Design the output flange of a palletizing robot, the face to which users bolt their grippers. Above it is a reducer's output, with a 63 mm spigot 5 mm high, six M8 screws of class 12.9 on a 100 mm circle and an 8 mm locating pin at 50 mm radius, midway between two of the screws. Round that output the reducer's seal and case stand still, and the case begins 4 mm above the disc. Below, it must offer ISO 9409-1-125-6-M10: a 160 mm outer pilot, an 80 mm recess, six M10 threads on 125 mm and a 10 mm dowel hole on the same circle. It passes on 110 kg and peaks of 600 N m. A 6 mm gauge pin must find the zero position from the side, 15 mm above the gripper's face and, seen from below, 15° clockwise from the gripper's dowel hole. Grippers are changed over the years, so threads and pilots have to last. 400 are made a year.

Threads and pilots that see many gripper changes call for steel, and C45 does the job. The disc is turned, which keeps both pilots and the reducer's bore on one axis, and the holes are made on the mill.

It is 22 mm thick. The lower 8 mm form the 160 mm pilot and the 80 mm recess. The upper 14 mm widen to 176 mm, which gives the gripper a shoulder and leaves an edge for the gauge's hole. A 63 mm bore sits on the reducer's spigot.

The M8 heads lie in pockets 9 mm deep, 1 mm under the face, so a gripper can sit flat. At about 28 kN each and a friction of 0.12, the six screws hold 6 × 28 × 0.12 × 50 = 1,000 N m, against peaks of 600 N m. That is for degreased faces. On oily ones, at 0.08, they hold 6 × 28 × 0.08 × 50 = 670 N m, which leaves little in hand, so both faces are degreased before the disc goes on. The M10 threads go right through, so a gripper's screws get the full thickness. They must reach no more than 22 mm into the disc: a longer screw comes out at the top, where it can pierce the reducer's seal or jam against its case, 4 mm above. Blackening, kept oiled, slows rust without building up on the fits.

CAD program (build123d, mm):

```python
"""Tool disc."""

import math
from collections import namedtuple
from build123d import *

STOCK = 3
LEAD_IN = 0.5
PITCH = {3: 0.5, 4: 0.7, 5: 0.8, 6: 1, 8: 1.25, 10: 1.5, 12: 1.75, 16: 2, 20: 2.5, 24: 3}
CLEAR = {3: 3.4, 4: 4.5, 5: 5.5, 6: 6.6, 8: 9, 10: 11, 12: 13.5, 16: 17.5, 24: 25}
SLIP = 0.04
PX = (1, 0, 0)
PY = (0, 1, 0)
PZ = (0, 0, 1)
ORIGIN = [(0, 0)]


def polar(r, degrees, about=(0, 0)):
    return (about[0] + r * math.cos(math.radians(degrees)), about[1] + r * math.sin(math.radians(degrees)))


def circle_of(count, pcd, first=0, about=(0, 0)):
    return [polar(pcd / 2, first + 360 * k / count, about) for k in range(count)]


Reducer = namedtuple("Reducer", "body flange flange_from flange_to case_top length carrier spigot crank_r spur pcd screws screw o_ring")
WRIST_GEAR = Reducer(140, 200, 14, 44, 58, 58, 114, 63, 34, 44, 184, 12, 8, 150)
WRIST_OUT_HOLES = circle_of(6, 100, 15)
WRIST_DOWEL = polar(50, 45)
DISC_D, DISC_T = 176, 22
TOOL_PCD, TOOL_PILOT, TOOL_RECESS, TOOL_STEP = 125, 160, 80, 8  # ISO 9409-1-125-6-M10: pilot 160 h8, recess 80 H7
TOOL_HOLES, TOOL_DOWEL = circle_of(6, TOOL_PCD, 30), polar(TOOL_PCD / 2, 0)
WRIST_DATUM_D = 6


def belt(circles):
    """The face inside a belt laid anticlockwise round circles (x, y, r); a negative r is a hollow."""
    runs = []
    for (x0, y0, r0), (x1, y1, r1) in zip(circles, circles[1:] + circles[:1]):
        heading = math.degrees(math.atan2(y1 - y0, x1 - x0) - math.asin((r1 - r0) / math.hypot(x1 - x0, y1 - y0)))
        runs.append((polar(r0, heading - 90, (x0, y0)), polar(r1, heading - 90, (x1, y1)), heading))
    edges = []
    for (x, y, r), before, after in zip(circles, runs[-1:] + runs, runs):
        turn = (after[2] - before[2]) % 360 - 360 * (r < 0)
        if r:
            edges.append(Edge.make_three_point_arc(before[1], polar(r, before[2] + turn / 2 - 90, (x, y)), after[0]))
        edges.append(Edge.make_line(after[0], after[1]))
    return Face(Wire(edges))


def oblong(x0, y0, x1, y1, r):
    return belt([(x0 + r, y0 + r, r), (x1 - r, y0 + r, r), (x1 - r, y1 - r, r), (x0 + r, y1 - r, r)])


def panel(size, r):
    return oblong(-size[0] / 2, -size[1] / 2, size[0] / 2, size[1] / 2, r)


def spin(profile, mode=Mode.ADD):
    """Revolves a profile of (diameter, z) about Z."""
    revolve(Face(Wire.make_polygon([(d / 2, 0, z) for d, z in profile])), Axis.Z, mode=mode)


def seat(point, way):
    """The plane of a finished face at a point; way leads out of the metal."""
    normal = Vector(way).normalized()
    across = Vector(PY if abs(normal.X) > 0.99 else PX)
    return Plane(point, x_dir=across - normal * across.dot(normal), z_dir=normal)


def at_z(z, spots=ORIGIN):
    return [(x, y, z) for x, y in spots]


def radial(d, degrees, z):
    """Way and spot of a hole in the side of a round about Z."""
    return (*polar(1, degrees), 0), [(*polar(d / 2, degrees), z)]


Cut = namedtuple("Cut", "kind way spots d depth rough pitch arcs", defaults=(STOCK, 0, 0, ()))


def tap_drill(cut):
    """Diameter and depth of the hole under a thread."""
    pitch = cut.pitch or PITCH[cut.d]
    return round(cut.d - pitch + 0.01, 1), cut.depth + math.ceil(2 * pitch)


def reamer_drill(cut):
    """Diameter and depth of the hole that is drilled for a reamer."""
    return cut.d - (0.2 if cut.d < 13 else 0.5), cut.depth


def cutter(cut):
    """The room that a feature clears."""
    if cut.kind == "flat":
        return Solid.extrude(panel(cut.d, 9.5), (0, 0, cut.depth + 1))
    if cut.kind == "gaps":
        middles = [Edge.make_circle((cut.d + cut.rough) / 4, Plane.XY, *arc) for arc in cut.arcs]
        return Compound([Solid.extrude(Face(middle.offset_2d((cut.d - cut.rough) / 4)), (0, 0, -cut.depth)) for middle in middles])
    r, deep = cut.d / 2, -cut.depth
    point = lambda radius, z: [(radius, z), (0, z - 0.6 * radius)]
    if cut.kind == "face":
        profile = [(0, 1 - deep), (r, 1 - deep), (r, 0), (0, 0)]
    elif cut.kind == "bore":
        profile = [(0, 0), (r + LEAD_IN, 0), (r, -LEAD_IN), (r, deep), (0, deep)]
    elif cut.kind == "ream":
        profile = [(0, 0), (r, 0), (r, deep), *point(reamer_drill(cut)[0] / 2, deep)]
    elif cut.kind == "tap":
        core, drilled = tap_drill(cut)
        profile = [(0, 0), (r, 0), (r, deep), (core / 2, deep), *point(core / 2, -drilled)]
    elif cut.kind == "drill":
        profile = [(0, 0), (r, 0), *point(r, deep)]
    elif cut.kind == "channel":
        profile = [(cut.rough / 2, 0), (r, 0), (r, deep), (cut.rough / 2, deep)]
    else:
        profile = [(0, 0), (r, 0), (r, deep), (0, deep)]
    return Solid.revolve(Face(Wire.make_polygon([(x, 0, z) for x, z in profile])), 360, Axis.Z)


def machine(cuts):
    for cut in cuts.values():
        tool = cutter(cut)
        add([tool.moved(seat(spot, cut.way).location) for spot in cut.spots], mode=Mode.SUBTRACT, clean=False)


WRIST_DATUM = 180 / WRIST_GEAR.screws
Turned = namedtuple("Turned", "start outside inside threads ground leads", defaults=((), (), (), ()))
TOOL_DISC = Turned(-DISC_T, [(DISC_D, -TOOL_STEP), (TOOL_PILOT - SLIP, 0)], [(WRIST_GEAR.spigot, -TOOL_STEP), (TOOL_RECESS, 0)])  # z runs toward the tool


def stepped(start, steps, outward, chamfers={}):
    """Points (diameter, z) along steps, with a chamfer on each corner that stands out."""
    sizes = [None, *(d for d, _ in steps), None]
    points = []
    for k, (d, end) in enumerate(steps):
        c = chamfers.get(d, LEAD_IN)
        stands = lambda other: d > 25 * (outward < 0) and (other is None or (d - other) * outward > 2 * c - 0.01)
        points += [(d - 2 * c * outward, start), (d, start + c)] if stands(sizes[k]) else [(d, start)]
        points += [(d, end - c), (d - 2 * c * outward, end)] if stands(sizes[k + 2]) else [(d, end)]
        start = end
    return [p for p, q in zip(points, [None] + points) if q is None or math.dist(p, q) > 1e-6]


def turned_outside(shape):
    return stepped(shape.start, shape.outside, 1, {d: 0.75 * pitch for d, pitch in shape.threads} | dict(shape.leads))


*DISC_SCREWS, DISC_DOWEL = [(x, -y) for x, y in (*WRIST_OUT_HOLES, WRIST_DOWEL)]  # the carrier's holes, seen from the tool
TOOL_DISC_CUTS = {
    "screw seats": Cut("recess", PZ, at_z(0, DISC_SCREWS), 14, 9),
    "carrier screws": Cut("drill", PZ, at_z(-9, DISC_SCREWS), CLEAR[8], 14),
    "tool screws": Cut("tap", PZ, at_z(0, TOOL_HOLES), 10, DISC_T + 4),
    "tool dowel": Cut("ream", PZ, at_z(0, [TOOL_DOWEL]), 10, 12),
    "carrier dowel": Cut("ream", PZ, at_z(0, [DISC_DOWEL]), 8, DISC_T + 2),
    "datum": Cut("ream", *radial(DISC_D, -WRIST_DATUM, -(DISC_T + TOOL_STEP) / 2), WRIST_DATUM_D, 10),
}
shape = TOOL_DISC
cuts = TOOL_DISC_CUTS

inside = shape.inside or [(0, shape.outside[-1][1])]
with BuildPart() as piece:
    spin(turned_outside(shape) + stepped(shape.start, inside, -1)[::-1])
    machine(cuts)

result = piece.part
```
